In a telescope drive, a motor's pinion is too far from the gear on the worm to touch it. An idler bridges the gap.

- Pinion: 12 teeth, profile shift +0.3. Worm gear: 66 teeth, no shift. Both are module 0.4, 20° pressure angle, 4 mm wide.
- Distance between those two axes: 49.95 mm.
- The idler turns on a plain steel stud, 3.96 mm in diameter, with 4.1 mm between shoulder and clip. The stud's place may be chosen to suit the gear.
- The housing over the gears should stay small.
- Motor torque 0.2 N m at most; pinion speed about 200 rpm in either direction.
- −10 to 40 °C, light grease, quiet at night.
- Quantity: 4,000 a year.

An idler doesn't change the ratio, so its tooth count is free to fit the gap. With N teeth, the two centre distances add up to 0.4 N + 15.72 mm. They must reach 49.95 mm, so N is at least 85.6. I take 86, the smallest that bridges the gap, and the stud then stands almost on the line between the axes.

That gives a pitch diameter of 34.4 mm and 35.2 mm over the tips. The teeth are thinned by 0.05 mm for backlash.

Brass hobs cleanly and runs on a steel stud without a bush. The idler turns at only 200 × 12 / 86 = 28 rpm. The blank is turned and reamed to 4 mm, then hobbed.

It is a plain disc, 4 mm wide like its partners, with 0.1 mm of end float. At the motor's full torque a tooth carries 0.2 / 0.0024 = 83 N, about 83 / (4 × 0.4 × 0.43) = 120 MPa.

The part in build123d (millimetres):

```python
"""Dec idler gear."""

import math
from build123d import *

CUT = Mode.SUBTRACT
Z = Vector(0, 0, 1)


def sin(degrees):
    return math.sin(math.radians(degrees))


def cos(degrees):
    return math.cos(math.radians(degrees))


def tan(degrees):
    return math.tan(math.radians(degrees))


def polar(radius, degrees, centre=(0, 0)):
    return centre[0] + radius * cos(degrees), centre[1] + radius * sin(degrees)


def bearing(start, end):
    """The direction from one point of a sketch to another, in degrees."""
    return math.degrees(math.atan2(end[1] - start[1], end[0] - start[0]))


BACKLASH = 0.05
SPUR_MODULE = 0.4
DEC_IDLER_TEETH = 86
SPUR_WIDTH = 4


def segments(corners):
    """The lines and arcs round an outline of corners (x, y) or (x, y, radius): (start, end, radius), positive where it turns left."""
    bends = []
    for before, corner, after in zip([corners[-1], *corners], corners, [*corners[1:], corners[0]]):
        here, radius = Vector(corner[:2]), corner[2] if len(corner) > 2 else 0
        come, go = (here - Vector(before[:2])).normalized(), (Vector(after[:2]) - here).normalized()
        turn = math.atan2(come.cross(go).Z, come.dot(go))
        reach = radius * math.tan(abs(turn) / 2)
        bends.append((here - come * reach, here + go * reach, math.copysign(radius, turn)))
    lines = [(bend[1], following[0], 0) for bend, following in zip(bends, [*bends[1:], bends[0]])]
    return [((a.X, a.Y), (b.X, b.Y), r) for pair in zip(bends, lines) for a, b, r in pair if (a - b).length > 1e-6]


def arc_middle(start, end, radius):
    chord = math.dist(start, end)
    rise = abs(radius) - math.sqrt(max(radius**2 - chord**2 / 4, 0))
    return polar(math.copysign(rise, radius), bearing(start, end) - 90, ((start[0] + end[0]) / 2, (start[1] + end[1]) / 2))


def sketch(corners, plane=Plane.XY):
    edges = [Edge.make_three_point_arc(a, arc_middle(a, b, r), b) if r else Edge.make_line(a, b) for a, b, r in segments(corners)]
    return Face(Wire(edges)).moved(plane.location)


def turned(profile, plane=Plane.XY, mode=Mode.ADD):
    """Revolves a profile of (radius, height) about the plane's normal."""
    revolve(sketch(profile, Plane(plane.origin, plane.x_dir, -plane.y_dir)), Axis(plane.origin, plane.z_dir), mode=mode)


def post(at, d, start, end, draft=0, plane=Plane.XY, mode=Mode.ADD):
    """A round boss or hole from one level of the plane to another, narrowing by the draft."""
    turned([(0, start), (d / 2, start), (d / 2 - abs(end - start) * tan(draft), end), (0, end)], plane.shift_origin(plane.from_local_coords(at)), mode)


def teeth(module, count, shift=0, plane=Plane.XY, turn=0, helix=0, backlash=BACKLASH):
    """An involute gear of 20 degrees pressure angle, with a tooth on the plane's X."""
    pitch = module * count / 2 / cos(helix)
    base, tip, root = pitch * cos(20), pitch + module * (1 + shift), pitch - module * (1.25 - shift)
    involute = lambda r: math.degrees(math.tan(a := math.acos(base / r)) - a)
    half = lambda r: math.degrees((module * (math.pi / 2 + 2 * shift * tan(20)) - backlash) / 2 / pitch) + involute(pitch) - involute(max(r, base))
    foot = max(root, base)
    flank = (foot, (2 * foot + tip) / 3, tip)
    edges = []
    for k in range(count):
        middle = turn + 360 * k / count
        rising, falling = ([polar(r, middle + side * half(r)) for r in (root, *flank)] for side in (-1, 1))
        edges += [Edge.make_three_point_arc(*rising[1:]), Edge.make_line(rising[-1], falling[-1]), Edge.make_three_point_arc(*falling[:0:-1])]
        edges += [Edge.make_line(*side[:2]) for side in (rising, falling) if root < foot]
        edges.append(Edge.make_line(falling[0], polar(root, middle + 360 / count - half(root))))
    return Face(Wire(edges)).moved(plane.location)


STUD = 4
count = DEC_IDLER_TEETH

with BuildPart() as part:
    extrude(teeth(SPUR_MODULE, count), SPUR_WIDTH, dir=Z)
    post((0, 0), STUD, 0, SPUR_WIDTH, mode=CUT)

result = part.part
```
